- Carries the air distributor on the back of a therapy glove's hand; sewn to the cloth.
- Datum: the axis of the hand's arch, x toward the wrist, y across, z up. The cloth lies at radius 55.5 mm, level at z = 47.5 near the ends.
- Four tees sit on radius 60 at ±9° and ±27°, joined by 6 mm tubes.
- A 7.4 mm hose ferrule lies at y = 27.2, z = 53.5, from x = 3.4 to 7.9; another 6 mm tube leaves at y = −27.2.
- Snap-on cover: inner end faces at y = ±32.6, each with a 3.2 mm hole at x = −9.5, z = 51.5, in a round ear of radius 4 mm. The ears are 1.4 mm thick, and a recess from outside leaves 0.7 mm round the hole. Rear wall inside at x = 8.1, with a window 11.6 mm wide from z = 58.4 to 60.3. It is lowered 0.7 mm behind its place, then pushed forward.
- A 40 N hose tug reaches the cover at y = 27.2, toward the wrist.
- 20,000 a year.

The hose's tug decides the fastening. It acts near one end, so the stud there takes 40 × (27.2 + 32.6) / 65.2 = 37 N. On a 3 mm stud that is 5.2 MPa in shear. The studs have straight flanks against this pull; only their tops are ramps, which spread the cover's ends as it snaps on.

ABS gives a springy snap. The base is injection moulded, with a slide at each end for the studs and a third for the catch.

The floor is a 1.4 mm arch that follows the hand, with eight stitch holes of about 1.6 mm. Three pairs of fences, 6.2 mm apart, locate the tubes between the tees. The rear corners are cut away from x = 3, because the ferrule would otherwise touch the floor. An 11 mm wide catch at the rear is about 1.4 mm thick where it rises from the floor, and its barb enters the cover's window to hold it down.

The model, in build123d:

```python
"""Manifold base. An arched floor with fences for the bridge tubes, a lug with a stud at each end, and the catch"""

import math
from build123d import *

HOSE_D = 6
PORT_R, PORT_ANGLES = 60, (-27, -9, 9, 27)
UNDER_R, END_Z, BASE_T, COVER_WALL = 55.5, 47.5, 1.4, 1.4           # the underside is an arch with level ends
COVER_HALF, COVER_REAR = 34, 9.5
STUD_X = -9.5
STUD_D = 3
STUD_BARB = 0.7
EAR_R = 4
STUD_L = 1.3                     # a stud reaches through its ear into the recess
BASE_FRONT, LUG_T, CATCH_W, CATCH_Z, NOTCH_R = -7, 1.3, 11, 58.5, 2
TEE_HUB = 3


def point(place, x=0, y=0, z=0):
    return (place * Pos(x, y, z)).position


def turned(profile):
    """A solid of revolution about z from (radius, z) corners."""
    with BuildPart() as part:
        with BuildSketch(Plane.XZ):
            Polygon(*profile, align=None)
        revolve(axis=Axis.Z)
    return part.part


def post(d, z_root, z_tip, draft=0.6):
    """A boss or core pin that is d across at its tip."""
    return turned([(0, z_root), (d / 2 + abs(z_tip - z_root) * math.tan(math.radians(draft)), z_root), (d / 2, z_tip), (0, z_tip)])


def rib(x0, x1, y0, y1, z_root, z_tip, draft=0.6):
    """A drafted rib or core blade with the given sizes at its tip."""
    grow = 2 * abs(z_tip - z_root) * math.tan(math.radians(draft))
    with BuildPart() as part:
        for z, more in ((z_root, grow), (z_tip, 0)):
            with BuildSketch(Plane(((x0 + x1) / 2, (y0 + y1) / 2, z))):
                Rectangle(x1 - x0 + more, y1 - y0 + more)
        loft(ruled=True)
    return part.part


def arch(lift=0):
    """The room under the manifold, raised by lift."""
    with BuildPart() as part:
        with BuildSketch(Plane.YZ):
            with Locations(Rot(0, 0, -90)):
                Circle(UNDER_R + lift)
            Rectangle(4 * COVER_HALF, 2 * (END_Z + lift))
        extrude(amount=60, both=True)
    return part.part


def stud_place(side):
    """On the inside of the cover's ear, z outward."""
    return Pos(STUD_X, side * (COVER_HALF - COVER_WALL), END_Z + EAR_R) * Rot(-90 * side, 0, 0)


BASE_HALF, BASE_REAR = COVER_HALF - COVER_WALL - 0.2, COVER_REAR - COVER_WALL - 0.3


def lug_bevel():
    """What the lugs' noses lack, so that they hide behind the round ears."""
    with BuildPart() as part:
        with BuildSketch(Plane.XZ):
            Polygon((STUD_X, END_Z - 1), (STUD_X - EAR_R, END_Z - 1), (STUD_X - EAR_R, END_Z + EAR_R), align=None)
        extrude(amount=2 * COVER_HALF, both=True)
    return part.part


def stud(side):
    """Its top is a ramp that spreads the cover's ear; its flanks are straight, and take a tug on the hose."""
    r = STUD_D / 2
    with BuildPart() as part:
        add(turned([(0, -0.8), (r, -0.8), (r, STUD_L), (0, STUD_L)]))
        with BuildSketch(Plane.YZ):
            Polygon((0, STUD_L), (-side * (r + 0.1), STUD_L), (-side * (r + 0.1), -0.2), align=None)
        extrude(amount=STUD_D, both=True, mode=Mode.SUBTRACT)
    return part.part


with BuildPart() as part:
    with BuildSketch(Plane((BASE_REAR, 0, END_Z - 1))):
        Rectangle(BASE_REAR - BASE_FRONT, 2 * BASE_HALF - LUG_T, align=(Align.MAX, Align.CENTER))
    extrude(amount=10, taper=0.7)
    with BuildSketch(Plane((BASE_REAR, 0, UNDER_R))):                   # room for the ferrule
        with Locations((0, -BASE_HALF), (0, BASE_HALF)):
            RectangleRounded(2 * (BASE_REAR - TEE_HUB), 20, NOTCH_R)
    extrude(amount=-10, taper=0.7, mode=Mode.SUBTRACT)
    add(arch(BASE_T), mode=Mode.INTERSECT)
    for angle in (-2 * PORT_ANGLES[2], 0, 2 * PORT_ANGLES[2]):
        at = point(Rot(angle, 0, 0), z=PORT_R)
        add([rib(x - 0.5, x + 0.5, at.Y - 2, at.Y + 2, END_Z, at.Z + 0.5) for x in (-HOSE_D / 2 - 0.6, HOSE_D / 2 + 0.6)])
    for side in (-1, 1):
        add(rib(STUD_X - STUD_D / 2 - 0.5, TEE_HUB - 0.5, *sorted((side * (BASE_HALF - LUG_T), side * (BASE_HALF - 0.1))), END_Z - 1, END_Z + EAR_R + STUD_D / 2 + 0.5))
        add(stud_place(side) * stud(side))
    with BuildSketch(Plane.XZ):
        Polygon((BASE_REAR - 2.6, END_Z), (BASE_REAR - 0.2, END_Z), (BASE_REAR - 0.2, CATCH_Z), (BASE_REAR + STUD_BARB, CATCH_Z),
                (BASE_REAR + STUD_BARB, CATCH_Z + 0.5), (BASE_REAR - 0.2, CATCH_Z + 1.6), (BASE_REAR - 1.3, CATCH_Z + 1.6), align=None)
    extrude(amount=CATCH_W / 2, both=True)
    add(lug_bevel(), mode=Mode.SUBTRACT)
    add(arch(), mode=Mode.SUBTRACT)
    with Locations(*[(x, y) for x in (-5, 5.5) for y in (-16, -9, 9, 16)]):     # it is sewn to the wrap through these
        add(post(1.5, UNDER_R + 3, END_Z), mode=Mode.SUBTRACT)

result = part.part
```
